- Hollow rotor shaft of a robot's wrist joint: 4,000 rpm, 0.6 N m peak. z from its reducer end.
- z 0–1.5: the wave generator's Ø20.02 bore fits over it; four M2×8 screws on Ø16 come through its 3 mm web.
- z 14–18: lip seal for Ø20.
- z 19.5–26.5: bearing 20×32×7, against a shoulder.
- z 29.5–42.5: magnet rotor, bore 22, bonded.
- z 49.5–53.5: bearing 20×27×4.
- z 60.1–64.3: brake clutch between two circlips (DIN 471, 20×1.2), pressing them apart with 80 N. Its washers are driven by flats 18.1 apart.
- z 65.5–70.4: encoder ring, bore 20, with a set screw.
- Inside the far end, flush: bearing 10×15×4.
- A slow Ø11 tube runs through the whole length, turned down to Ø10 for that bearing.
- 6,000 a year.

Torque hardly matters: 0.6 N m gives about 0.5 MPa at the Ø19 circlip groove. Fits and room decide the shape.

Steel expands like the bearing rings, so their fits stay tight when warm. The shaft is turned and bored from 42CrMo4 bar, and both Ø20.01 seats are ground. Plain bar, at about 30 HRC, would give the seal lip no lasting track: at 4,000 rpm the lip runs at 4.2 m/s, where seal makers ask for 55 HRC. So z 13–19 is induction-hardened to at least 55 HRC, about 1 mm deep, before grinding. This band starts 5.5 mm behind the M2 holes and ends 0.5 mm short of the front bearing.

The Ø12 bore clears the tube by 0.5 mm all round and leaves a 4 mm wall at the front. The M2 threads sit in the middle of that wall.

Diameters step up to a Ø25 collar between front bearing and magnets, so bearing and seal go on from the front and rotor and clutch from the rear. The magnet seat is Ø21.9, with 0.1 mm for adhesive.

The tail is Ø19.96, with two circlip grooves and flats 17.92 apart. The flats run to the end, so the encoder's set screw lands on one too. The inner bearing has its own Ø15.02 seat.

The part in build123d (millimetres):

```python
"""Small motor shaft. z = 0 is the joint's centre; the shaft's reducer end, the brief's z 0, lies at z = -40.
The seal lip's track, z = -27 to -21, is induction-hardened to at least 55 HRC before grinding."""

import math
from functools import cache
from types import SimpleNamespace
from build123d import *

LARGE = SimpleNamespace(
    name="Large", barrel_d=118, neck_d=116, port=70, out=70.5, mouth=-60.5, blend=1.5, arch_top=-27, arch_r=45, arch_slope=35,
    rim=44.5, lip_d=None, top=81, bead_d=122.5, cap_wall=2.5, cap_edge=9, post_circle=100, posts=(45, 135, 225, 315), recess_d=11,
    rim_d=115, rim_t=3,
    # spigot and pillars of the cap, posts of the encoder board, and the seam band's foot
    cap_seat=116, pillar=28, top_post=12, low_post=17, reader_posts=(60, 180, 300), band_foot=1.5,
    # seam
    flange_t=6, seam_circle=99, seam_count=12, seam_m=4, seam_screw=14, seam_depth=10.5, key_d=8.6, twist=10,
    spigot_d=90, spigot=7, port_room_d=80, lock_m=3, lock_screw=12, lock_at=4, lock_seat=54.5, hub_d=88,
    # strain wave unit, size 25
    size=25, ratio=121, rated=133, peak=207, speed=223, gear_d=110, spline_d=85, pitch_d=64, pilot_d=68, race_d=89, brim_d=87,
    spline=-59, spline_t=10, race=-48, brim_t=3.5, shoulder=-25, gear_m=4, gear_screw=30, gear_depth=9.5, gear_circle=102, gear_count=12,
    spline_circle=77, spline_count=16, cam_m=3, cam_screw=10, cam_circle=28, cam_web=4, nose=-50,
    # motor, bearings and seal (bore, outside, width)
    stator_d=85, stator_bore=52, rotor_bore=35, stack=(-8.5, 14.5), winding=6.5, front_bearing=(35, 47, 7), rear_bearing=(30, 42, 7), tube_bearing=(17, 23, 4), seal=(35, 47, 7),
    plate_d=93, plate_t=9, sleeve_d=94, sleeve_bore=82, room_d=109, floor=-11, deck=26, shaft_bore=21, tail_flats=27, deck_circle=100, wave_w=2, preload=40,
    # slip clutch of the brake: two nested disc springs (outside, bore, thickness, free height), pressed 0.7 to 305 N, and DIN 471 circlips;
    # it slips at 220 N m at the joint, twice the shoulder's 108 N m with 5 kg at full reach, and is tested for 160 to 300 on the bench
    disc=(46.5, 30.5, 0.6, 1.5), discs=2, disc_gap=1.4, clutch_d=47, washer_t=1.5, clip_t=1.5, clip_groove=28.6, clip_back=3.5, clip_lug=5,
    # brake, encoders, boards and cable way
    pin_r=44, pin_angle=108, spokes=6, ring_d=65, pole_pairs=64, tube_d=19, tube_bore=14, board_d=108, way_r=12, lead_r=9, lead_angle=256, data_angle=285, reader_angle=285, bush_bore=12,
    ring_clip=SimpleNamespace(clip_t=1, clip_groove=16.2, clip_back=2.3, clip_lug=3.8),
    # sockets of the drive board (x, y, the way the mouth faces)
    sockets=dict(tube=(0, 31, 270), port=(22, -21, 40), tube_can=(15, 21, 235), port_can=(31, 19, 310), motor=(-28, -15, 270), brake=(-20.5, 39, 75), fused=(3, -28, 90)),
    # free lengths of the leads to them
    tails=dict(tube=32, port=32, fused=29, tube_can=24, port_can=24, motor=80, brake=22, data=18), motor_wire="AWG16 PTFE", amps=12,
    # slack turn of the harness behind the port (angle, radius, depth)
    loop=((35, 32, 18), (80, 32, 15), (130, 30, 10), (180, 28, 7), (235, 27, 10), (290, 24, 16), (335, 13, 16), (0, 2, 8)),
)
SMALL = SimpleNamespace(
    name="Small", barrel_d=77, neck_d=75, port=48, out=54.5, mouth=-45, blend=2, arch_top=-24, arch_r=49, arch_slope=45,
    rim=30, lip_d=78.6, top=60, bead_d=81, cap_wall=2, cap_edge=5, post_circle=63, posts=(60, 180, 300), recess_d=9,
    rim_d=75, rim_t=4.5,
    # spigot and pillars of the cap, and posts of the encoder board; the seam band stands on the flange's full rim
    cap_seat=76.6, pillar=27, top_post=9, low_post=16, reader_posts=(40, 220, 320), band_foot=0,
    # seam
    flange_t=5.5, seam_circle=62, seam_count=8, seam_m=3, seam_screw=12, seam_depth=8, key_d=6.8, twist=12,
    spigot_d=55, spigot=6, port_room_d=48, lock_m=2.5, lock_screw=10, lock_at=3.5, lock_seat=34.8, hub_d=53,
    # strain wave unit, size 14
    size=14, ratio=101, rated=13.5, peak=34, speed=237, gear_d=70, spline_d=50, pitch_d=36, pilot_d=38, race_d=53, brim_d=53,
    spline=-46, spline_t=6, race=-37.5, brim_t=2.5, shoulder=-22.5, gear_m=3, gear_screw=20, gear_depth=7, gear_circle=64, gear_count=8,
    spline_circle=44, spline_count=8, cam_m=2, cam_screw=8, cam_circle=16, cam_web=3, nose=-40,
    # motor, bearings and seal (bore, outside, width)
    stator_d=50, stator_bore=31, rotor_bore=22, stack=(-10.5, 2.5), winding=3.5, front_bearing=(20, 32, 7), rear_bearing=(20, 27, 4), tube_bearing=(10, 15, 4), seal=(20, 28, 4),
    plate_d=57, plate_t=7.5, sleeve_d=58, sleeve_bore=48, room_d=70, floor=-11, deck=9, shaft_bore=12, tail_flats=18, deck_circle=61, wave_w=1.2, preload=20,
    # slip clutch of the brake: one disc spring (outside, bore, thickness, free height), pressed 0.5 to 80 N, and DIN 471 circlips;
    # it slips at 33 N m at the joint, against 12 N m with 5 kg 100 mm off the flange, and is tested for 20 to 50 on the bench
    disc=(31.7, 20.4, 0.4, 1.1), discs=1, disc_gap=0.6, clutch_d=32, washer_t=0.8, clip_t=1.2, clip_groove=19, clip_back=2.6, clip_lug=4,
    # brake, encoders, boards and cable way
    pin_r=26.5, pin_angle=120, spokes=4, ring_d=34, pole_pairs=32, tube_d=11, tube_bore=8, board_d=69, way_r=9, lead_r=6, lead_angle=256, data_angle=90, reader_angle=87, bush_bore=7,
    ring_clip=SimpleNamespace(clip_t=1, clip_groove=9.6, clip_back=1.8, clip_lug=3.3),
    # sockets of the drive board (x, y, the way the mouth faces)
    sockets=dict(tube=(2, -23, 90), port=(14, -18, 50), tube_can=(11, 14, 235), port_can=(22, 16, 290), motor=(-17, -9, 270), brake=(-19.5, 18.5, 85)),
    # free lengths of the leads to them
    tails=dict(tube=26, port=26, tube_can=18, port_can=18, motor=68, brake=22, data=18), motor_wire="AWG22 PTFE", amps=2,
    # slack turn of the harness behind the port (angle, radius, depth)
    loop=((55, 18, 14), (110, 18, 11), (165, 15, 7), (220, 11, 7), (260, 4, 6)),
)
CAP_PLAY = 0.2
BAND_T = 1
SLIDER_T = 1
FIT = 0.04
GLUE = 0.1
SLIP = 0.02
PLATE_WEB = 2
REAR_T = 7
REAR_LIP = 1
WAVE_GAP = 1.5
PIN_HEAD = 2
GUIDE_H = 10
STAR_T = 2
STAR_GAP = 0.5
CLIP_PLAY = 0.1
RING_T = 4.9
RING_GAP = 1.6
BOARD_T = 1.6
for j in (LARGE, SMALL):
    j.step_d = j.neck_d - 2 * (BAND_T + SLIDER_T)
    j.front = j.shoulder + j.plate_t  # back of the front plate
    j.front_seat = j.shoulder + PLATE_WEB  # floor of its bearing's seat
    j.collar = j.front_seat + j.front_bearing[2]  # the shaft's shoulder behind that bearing
    j.rear = j.deck + REAR_T  # top of the rear plate
    j.rear_seat = j.rear - REAR_LIP - WAVE_GAP - j.rear_bearing[2]
    j.star = j.deck + GUIDE_H + PIN_HEAD + STAR_GAP
    j.washers = (j.star - j.washer_t, j.star + STAR_T)
    j.clips = (j.washers[0] - j.disc_gap - j.clip_t, j.washers[1] + j.washer_t)
    j.disc_free = j.disc[3] + (j.discs - 1) * j.disc[2]  # free height of the stack
    j.motor_ring = j.clips[1] + j.clip_t
    j.tail_d, j.tail = j.rear_bearing[0], j.motor_ring + RING_T
    j.reader = j.rear + j.low_post  # underside of the encoder board
    j.output_ring = j.reader + BOARD_T + RING_GAP
    j.board = j.rear + j.pillar  # underside of the drive board
    j.boss = j.board + BOARD_T + j.top_post  # underside of the cap's screw seats
    j.tube_from, j.tube_to = -j.out + 2.5, j.output_ring + RING_T + 0.5
    j.web = -j.out + 0.5  # seat of the output screws
    j.race_depth = j.web + j.gear_screw + 1 - j.spline - j.spline_t  # of their threads in the reducer
    j.journal, j.tube_seat = j.tube_bearing[0], j.tail - j.tube_bearing[2]  # the cable tube's turned ends, and the floor of its bearing's seat
    j.ring_groove = (j.output_ring - j.ring_clip.clip_t, j.output_ring + CLIP_PLAY)  # for the circlip under the output encoder's ring
    j.gasket_d = j.cap_seat - 2 * CAP_PLAY
    j.band = j.rim_t - j.out  # the seam band's lower edge
    j.bracket = (j.bush_bore / 2 - 0.5, j.board_d / 2 - j.way_r + 3)  # outer faces of its two tie eyes
    j.bracket_screws = (j.bracket[0] + 7.5, j.bracket[1] - 7.5)
METRIC = {2: (0.4, 2.4, 3.8, 1.5), 2.5: (0.45, 2.9, 4.5, 2), 3: (0.5, 3.4, 5.5, 2.5), 4: (0.7, 4.5, 7, 3), 6: (1, 6.6, 10, 5)}
FLIP = Rot(180, 0, 0)


def sin(angle):
    return math.sin(math.radians(angle))


def cos(angle):
    return math.cos(math.radians(angle))


def tan(angle):
    return math.tan(math.radians(angle))


def polar(r, angle, z=0):
    return (r * cos(angle), r * sin(angle), z)


def evenly(count):
    """Angles of a screw ring that straddles the x axis."""
    return [(k + 0.5) * 360 / count for k in range(count)]


def ring(circle, angles, z=0, turn=Location()):
    return [Pos(*polar(circle / 2, a, z)) * turn for a in angles]


def broken(corners):
    """A turned outline of (diameter, z) or (diameter, z, chamfer) corners, as (radius, z) points."""
    points = [Vector(c[0] / 2, c[1]) for c in corners]
    out = []
    for k, (corner, p) in enumerate(zip(corners, points)):
        sides = (points[k - 1], points[(k + 1) % len(points)])
        out += [p + (q - p).normalized() * corner[2] for q in sides] if len(corner) > 2 else [p]
    return [(round(p.X, 4), round(p.Y, 4)) for p in out]


def section(corners):
    """The half section of a turned outline, to be revolved about z."""
    with BuildSketch(Plane.XZ) as sketch:
        with BuildLine():
            Polyline(broken(corners), close=True)
        make_face()
    return sketch.sketch


def drill_depth(m, depth):
    return depth + 3 * METRIC[m][0]


@cache
def tapped(m, depth):
    """A blind tapped hole, down from z = 0, with the run-out and point of its drill."""
    core, deep = m - METRIC[m][0], drill_depth(m, depth)
    with BuildPart() as hole:
        revolve(section([(0, 0), (m, 0), (m, -depth), (core, -depth), (core, -deep), (0, -deep - core / 2 * tan(20))]), Axis.Z)
    return hole.part


def shaft_seats(j):
    """(diameter, from, to) of the two ground bearing seats, k5."""
    return [(j.front_bearing[0] + 0.01, j.nose, j.collar), (j.rear_bearing[0] + 0.01, j.rear_seat, j.rear - REAR_LIP)]


def clip_grooves(j):
    """(from, to) of each: the disc springs press both circlips against the outer flanks."""
    return [(j.clips[0], j.clips[0] + j.clip_t + CLIP_PLAY), (j.clips[1] - CLIP_PLAY, j.motor_ring)]


def flats_from(j):
    return j.washers[0] - 0.3


def motor_shaft_outline(j, stock=0):
    (front, _, _), (rear, _, rear_end) = shaft_seats(j)
    shoulder, collar, magnets, tail, seat = j.front_bearing[0] + 3, j.rotor_bore + 3, j.rotor_bore - GLUE, j.tail_d - FIT, j.tube_bearing[1] + SLIP
    grooves = [corner for z0, z1 in clip_grooves(j) for corner in ((tail, z0), (j.clip_groove, z0), (j.clip_groove, z1), (tail, z1))]
    return [(j.shaft_bore, j.nose, 0.3), (front + stock, j.nose, 0.4 + stock / 2), (front + stock, j.collar), (shoulder, j.collar), (shoulder, j.collar + 1), (collar, j.collar + 2),
            (collar, j.stack[0]), (magnets, j.stack[0]), (magnets, j.rear_seat, 0.3), (rear + stock, j.rear_seat), (rear + stock, rear_end), (tail, rear_end + 1), *grooves,
            (tail, j.tail, 0.3), (seat, j.tail, 0.3), (seat, j.tube_seat), (j.shaft_bore, j.tube_seat)]


j = SMALL

with BuildPart() as part:
    revolve(section(motor_shaft_outline(j)), Axis.Z)
    with Locations((0, 0, flats_from(j))):
        with PolarLocations(j.tail_flats / 2 - FIT, 2):
            Box(3, j.tail_d, j.tail - flats_from(j), align=(Align.MIN, Align.CENTER, Align.MIN), mode=Mode.SUBTRACT)
    with Locations(ring(j.cam_circle, evenly(4), j.nose, FLIP)):
        add(tapped(j.cam_m, j.cam_screw - j.cam_web + 1), mode=Mode.SUBTRACT)

result = part.part
```
